Design the end plate on which a servo motor hangs in a welded coupling housing. The motor's axis and its flange face are the datum.

The motor has a 180 h7 spigot, 5 mm long, and a flange 14 mm thick. Four M12 × 30 screws pass through the flange on a 215 mm circle, at 45° to the vertical. The motor weighs about 50 kg, with its centre of mass some 140 mm out from the flange, and its torque peaks at 115 N m.

The plate is welded into a U-shaped wrap, 208 mm high inside, which closes 104 mm in front of the axis with 14 mm inner radii. A foot plate lies 102 mm behind the axis. An 80 mm coupling passes through the middle. The pump's register at the other end of the housing is later machined from this one, so the fit here sets the alignment of both shafts. We need 400 a year.

The outline simply fills the wrap, so the blank is laser cut from S235 plate, the same weldable steel as its neighbours.

Thread length sets the thickness. The M12 screws reach 30 − 14 = 16 mm past the flange, and 19.5 mm takes them in through holes with a little to spare. The load on them is small: 50 kg at 140 mm is 69 N m, or about 230 N on each of the upper two screws. The blank is 20 mm plate. Its face toward the motor is ground to 19.5 mm after welding, since that face, and not the short spigot, holds the motor square.

The bore is 180.02 mm, finished by machining after welding, because weld heat would spoil it. That is close enough to centre the motor and still lets the spigot enter, helped by a 0.5 mm lead-in. The bore goes right through, so the coupling passes freely. Round it, 12 mm of metal is left on the foot's side and 11.5 mm toward the screw threads. The outer edge has a 0.5 mm chamfer.

The part in build123d (millimetres):

```python
"""Motor plate. Z runs along the motor's axis toward the motor, with z = 0 on its flange face; X points to the foot plate, and Y up."""

from math import cos, radians, sin
from build123d import *

LEAD_IN = 0.5  # chamfer on seats, spigots and shaft ends
EDGE_BREAK = 0.5  # chamfer on cut edges that a hand meets
REGISTER_PLAY = 0.02  # on the bell housing's bores, since motor spigot and pump pilot keep their standard sizes
SPIGOT_D = 180
MOTOR_PCD = 215
BELL = 220
BELL_R = 20
WRAP_WALL = 6
BELL_PLATE = 19.5
FOOT_Y = 102


def polar(radius, angle):
    return radius * cos(radians(angle)), radius * sin(radians(angle))


def circle_of(pcd, count, first=45):
    return [polar(pcd / 2, first + k * 360 / count) for k in range(count)]


def half_section(*points):
    """Radius and height of a round piece's outline, to revolve about Z."""
    with BuildSketch(Plane.XZ) as sketch:
        with BuildLine():
            Polyline(*points, close=True)
        make_face()
    return sketch.sketch


def seat(d, depth):
    """The room of a flat-bottomed seat with its lead-in, down from z = 0."""
    with BuildPart() as hole:
        revolve(half_section((0, 0), (d / 2 + LEAD_IN, 0), (d / 2, -LEAD_IN), (d / 2, -depth), (0, -depth)), Axis.Z)
    return hole.part


def bell_outline(inset):
    """The housing's cross-section, open toward the foot."""
    half = BELL / 2 - inset
    with BuildSketch() as outline:
        with Locations((FOOT_Y, 0)):
            Rectangle(FOOT_Y + half, 2 * half, align=(Align.MAX, Align.CENTER))
        fillet(outline.vertices().group_by(Axis.X)[0], BELL_R - inset)
    return outline.sketch


bore = SPIGOT_D
screws = circle_of(MOTOR_PCD, 4)

with BuildPart() as plate:
    extrude(bell_outline(WRAP_WALL), -BELL_PLATE)
    chamfer(plate.edges().group_by(Axis.Z)[-1], EDGE_BREAK)
    add(seat(bore + REGISTER_PLAY, BELL_PLATE), mode=Mode.SUBTRACT)
    with Locations(*screws):
        Hole(12 / 2)

result = plate.part
```
